A 7.3 kg drone battery rests on a flat aluminium tray, held by two straps. Something has to lie between them that keeps the pack from creeping and chafing.
- Datum: the aircraft's centre, y to the rear, the tray's top face.
- The pack is 128 wide, with its long edges rounded by 6, and reaches from y = -59 to 161.
- It slides in from the rear over a ramp that ends at y = 134, 4 above the tray.
- The tray has six windows, 48 wide in x and 52 long in y, with corners of 8. Their middles are at x = -30 and 30, and y = -74, 52 and 118.
- Four screw heads, 5.7 across and 1.65 high, stand on the tray at (-62, -10), (-24, -10), (18, -10) and (18, 12). They must never touch the pack.
- At full thrust without cargo the pack presses down with about 196 N.
- The pack is changed several times a day, often wet.
- One per aircraft, 120 a year.

A soft sheet with a high grip is all this needs. I take EPDM, which stands water and weather, 4 mm thick, laser cut and glued to the tray. No mould is needed for a flat shape.

The thickness comes from the screw heads: 4 mm keeps the pack 2.35 mm above them, and is level with the ramp's end. The load hardly squeezes it: about 8,900 mm² of the pad lies between the pack's flat underside and the metal round the tray's windows, and 196 N on that is 22 kPa.

The pad is 122 mm wide, 3 mm inside the pack on each side, so that the pack's edge doesn't catch it. It starts 3 mm behind the pack's front and ends 0.5 mm before the ramp, 189.5 mm in all.

One notch clears all four heads. It is 40 mm wide and runs in from the left edge to x = 31, because the outermost screw lies right at that edge and a closed window would leave no rubber beside it. A strip 30 mm wide on the right keeps the pad in one piece, so it can be laid in a single go.

CAD program (build123d, mm):

```python
"""Battery pad."""

from build123d import *

STOP_Y = 168
STOP_D = 10
BATTERY = (128, 220, 113)
BATTERY_PAD = 4
STOP_SLEEVE = (14, STOP_D - 0.5, 140)  # rubber between the stop bar and the battery
BATTERY_Y = STOP_Y - STOP_SLEEVE[0] / 2 - BATTERY[1] / 2
BAY_RAMP = ((134, BATTERY_PAD), (140, BATTERY_PAD), (160.5, 0.8))

front, rear = BATTERY_Y - BATTERY[1] / 2 + 3, BAY_RAMP[0][0] - 0.5
with BuildPart() as pad:
    with BuildSketch():
        with Locations((0, (front + rear) / 2)):
            RectangleRounded(BATTERY[0] - 6, rear - front, 6)
        with Locations((-18, 1)):
            RectangleRounded(98, 40, 6, mode=Mode.SUBTRACT)
    extrude(amount=BATTERY_PAD)

result = pad.part
```
